The last loose gear of a micro servo's train drives the output wheel, so it takes the highest tooth load of any pinion. Its axle is a fixed 1.5 mm steel pin; it rests on another gear at z 0 and is retained at z 6.1.

Input: 9 teeth, module 0.35, 25°, shift 0.4, tip 4.06 mm, 6.6 mm away, z -0.2 to 2.1, to be reduced 28:9. Output: a 23-tooth wheel, module 0.4, 25°, tip 10.2 mm, also 6.6 mm away, z 2.1 to 5.9, turning 23:9 slower. A thin fixed pin passes 5.4 mm from the axis, and another wheel turns 0.2 mm below z 0.

At stall the output teeth push with 62 N; the lasting load is a third of that. It must work in a damp hull at up to 50 °C. One per servo, 200,000 servos a year.

Tooth strength decides the material. 62 N on 3.8 mm of face at module 0.4 is 41 MPa, and with a form factor of about 0.45 the root sees 91 MPa. Acetal has about 65, so I mould this gear in PBT with 30% glass, at about 130 MPa. It falls to about 100 at 50 °C, so a stall in a hot hull has little margin.

The 9-tooth pinion is shifted outward by 0.4 of the module to thicken its roots. It starts 0.2 mm below the driven wheel and ends level with it. The 28-tooth wheel beneath is 1.9 mm thick and 10.5 mm over the tips, which leaves 0.15 mm to the thin pin.

The gate is in the wheel's underside, in a 0.3 mm well that keeps its scar clear of the wheel below. It lies opposite a pinion tooth, so the melt's fronts join in the middle of that tooth and not at a root. The bore has 0.03 mm of play.

The part in CadQuery (millimetres):

```python
"""Fourth gear."""

import math
import cadquery as cq

LEAD_IN = 0.3


class Mesh:
    def __init__(self, module, pinion, wheel, pressure_angle, shift, centres, pinion_tip, wheel_tip, face, backlash):
        self.module, self.pinion, self.wheel = module, pinion, wheel
        self.pressure_angle, self.shift, self.centres = pressure_angle, shift, centres
        self.pinion_tip, self.wheel_tip = pinion_tip, wheel_tip
        self.face, self.backlash = face, backlash


MESHES = [
    Mesh(0.2, 10, 24, 20, 0.45, 3.4, 2.56, 5.08, 1.1, 0.03),
    Mesh(0.2, 12, 46, 25, 0.35, 5.8, 2.92, 9.56, 0.8, 0.03),
    Mesh(0.35, 9, 28, 25, 0.4, 6.6, 4.06, 10.5, 1.2, 0.03),
    Mesh(0.35, 9, 28, 25, 0.4, 6.6, 4.06, 10.5, 1.9, 0.02),
    Mesh(0.4, 9, 23, 25, 0.4, 6.6, 4.62, 10.2, 3.8, 0.02),
]
TIP_CLEARANCE, ROOT_ROUND = 0.2, 0.25  # in modules
WHEEL_GAP, TOOTH_CHAMFER = 0.2, 0.15
GEAR_H = {k: MESHES[k - 1].face + WHEEL_GAP + MESHES[k].face + (WHEEL_GAP if k in (2, 3) else 0) for k in (1, 2, 3, 4)}
BORE_PLAY = 0.03
MIDDLE_PIN_D = 1.5
GATES, GATE_RIM, GEAR_WELL_DEPTH = {1: (1.3, 0.6), 2: (1.8, 0.6), 3: (-2.6, 0.7), 4: (-3, 0.9)}, 0.2, 0.3  # each gear's gate: its place on X and its diameter


def polar(radius, angle):
    return (radius * math.cos(angle), radius * math.sin(angle))


def involute(angle):
    return math.tan(angle) - angle


def involute_teeth(mesh, count, shift, tip_d, mate_tip_d):
    """A spur gear's outline, with a tooth on +X."""
    module, alpha = mesh.module, math.radians(mesh.pressure_angle)
    base, root, tip = module * count / 2 * math.cos(alpha), mesh.centres - mate_tip_d / 2 - TIP_CLEARANCE * module, tip_d / 2
    at_base = (math.pi / 2 + 2 * shift * math.tan(alpha) - mesh.backlash / module / 2) / count + involute(alpha)

    def half(radius):
        return at_base - involute(math.acos(min(base / radius, 1)))

    foot = root + ROOT_ROUND * module
    radii = [foot + (tip - foot) * k / 4 for k in range(5)]
    step = 2 * math.pi / count
    gear = cq.Workplane("XY").moveTo(*polar(foot, -half(foot)))
    for k in range(count):
        turn = k * step
        gear = (
            gear.spline([polar(r, turn - half(r)) for r in radii[1:]], includeCurrent=True)
            .threePointArc(polar(tip, turn), polar(tip, turn + half(tip)))
            .spline([polar(r, turn + half(r)) for r in radii[-2::-1]], includeCurrent=True)
            .threePointArc(polar(root, turn + step / 2), polar(foot, turn + step - half(foot)))
        )
    return gear.close()


def pinion_teeth(mesh):
    return involute_teeth(mesh, mesh.pinion, mesh.shift, mesh.pinion_tip, mesh.wheel_tip)


def wheel_teeth(mesh):
    alpha, teeth = math.radians(mesh.pressure_angle), mesh.pinion + mesh.wheel
    working = math.acos(mesh.module * teeth / 2 * math.cos(alpha) / mesh.centres)
    shifts = (involute(working) - involute(alpha)) * teeth / (2 * math.tan(alpha))
    return involute_teeth(mesh, mesh.wheel, shifts - mesh.shift, mesh.wheel_tip, mesh.pinion_tip)


def mouth(d, size=LEAD_IN, up=True):
    """The cone that cuts a lead-in at a hole's mouth, which lies on z = 0 and opens up or down."""
    end = -size if up else size
    profile = [(0, 0), (d / 2 + size, 0), (d / 2, end), (0, end)]
    return cq.Workplane("XZ").polyline(profile).close().revolve(360, (0, 0), (0, 1))


def edge_break(d, size, up=True):
    """The ring that chamfers the ends of teeth with tips of diameter d, which lie on z = 0 and face up or down."""
    fall = -2 * size if up else 2 * size
    profile = [(d / 2 - size, 0), (d / 2 + size, fall), (d / 2 + size, 0)]
    return cq.Workplane("XZ").polyline(profile).close().revolve(360, (0, 0), (0, 1))


number = 4
shaft_d = MIDDLE_PIN_D
wheel_on_top = False

face, height = MESHES[number - 1].face, GEAR_H[number]
wheel = wheel_teeth(MESHES[number - 1]).extrude(face).translate((0, 0, height - face if wheel_on_top else 0))
pinion = pinion_teeth(MESHES[number]).extrude(height - face).translate((0, 0, 0 if wheel_on_top else face))
chamfer_ring = edge_break(MESHES[number].pinion_tip, TOOTH_CHAMFER, up=not wheel_on_top)
gear = (
    wheel.union(pinion)
    .cut(chamfer_ring.translate((0, 0, 0 if wheel_on_top else height)))
    .cut(cq.Workplane("XY").circle((shaft_d + BORE_PLAY) / 2).extrude(height))
    .cut(mouth(shaft_d + BORE_PLAY, up=False))
)
# Well in the wheel's free face, which keeps the gate's scar clear of what passes
gate_x, gate_d = GATES[number]
well = (
    cq.Workplane("XY", origin=(gate_x, 0, height - GEAR_WELL_DEPTH if wheel_on_top else 0))
    .circle(gate_d / 2 + GATE_RIM)
    .extrude(GEAR_WELL_DEPTH)
)

result = gear.cut(well)
```
